Two of these hold the battery door of a small robot, are turned by fingertips alone, and come to 40,000 a year. From the face that it bears on, each passes a 1 mm door flange with a 3.4 mm hole and then an M3 nut that begins 1.1 mm in and ends at 3.5 mm, with battery cells 0.7 mm beyond. Battery leads run 6 mm to one side of its axis and a leg's moving bracket comes within 7 mm on the other, and in a fall it takes about 5 N across its axis.

The screw must grip the whole nut and never touch a cell. Its M3 shank is 3.5 mm long and ends flush with the nut. That uses the nut's full 2.4 mm of thread, nearly five turns, and keeps 0.7 mm from the battery.

The head is 6 mm across and 3 mm high. Its rim stays 3 mm from the leads and 4 mm from the moving bracket, and it still gives two fingertips a hold. Twenty straight knurls, 0.1 mm deep, stop them from slipping, and the top edge is rounded by 0.4 mm.

At this number it is cold-headed from C10C steel wire, with thread and knurl rolled. That wastes almost nothing, while turning would cut a 6 mm bar down to 3 mm. Nickel plating keeps it from rusting in the hand. The 5 N across it is trifling for an M3.

The model, in OpenSCAD:

```openscad
// Thumbscrew. Headed and knurled; its origin is the face that bears.

$fn = 96;

thumb_d = 6;
thumb_h = 3;
thumb_thread = 3;
thumb_l = 3.5;
knurl = 0.1;  // depth of the straight knurl on its head
knurl_teeth = 20;
head_fillet = 0.4;
eps = 0.01;

module toothed(outer, root, count) {
    polygon([
        for (k = [0 : 2 * count - 1])
            let (r = (k % 2 == 0 ? outer : root) / 2, a = 180 * k / count)
                [r * cos(a), r * sin(a)]
    ]);
}

module rounded_head(d, h, r) {
    rotate_extrude()
        hull() {
            square([d / 2, h - r]);
            square([d / 2 - r, h]);
            translate([d / 2 - r, h - r])
                circle(r);
        }
}

module screw() {
    intersection() {
        rounded_head(thumb_d, thumb_h, head_fillet);
        translate([0, 0, -eps])
            linear_extrude(thumb_h + 2 * eps)
                toothed(thumb_d + 2 * knurl, thumb_d - 2 * knurl, knurl_teeth);
    }
    translate([0, 0, -thumb_l])
        cylinder(d = thumb_thread, h = thumb_l + eps);
}

screw();
```
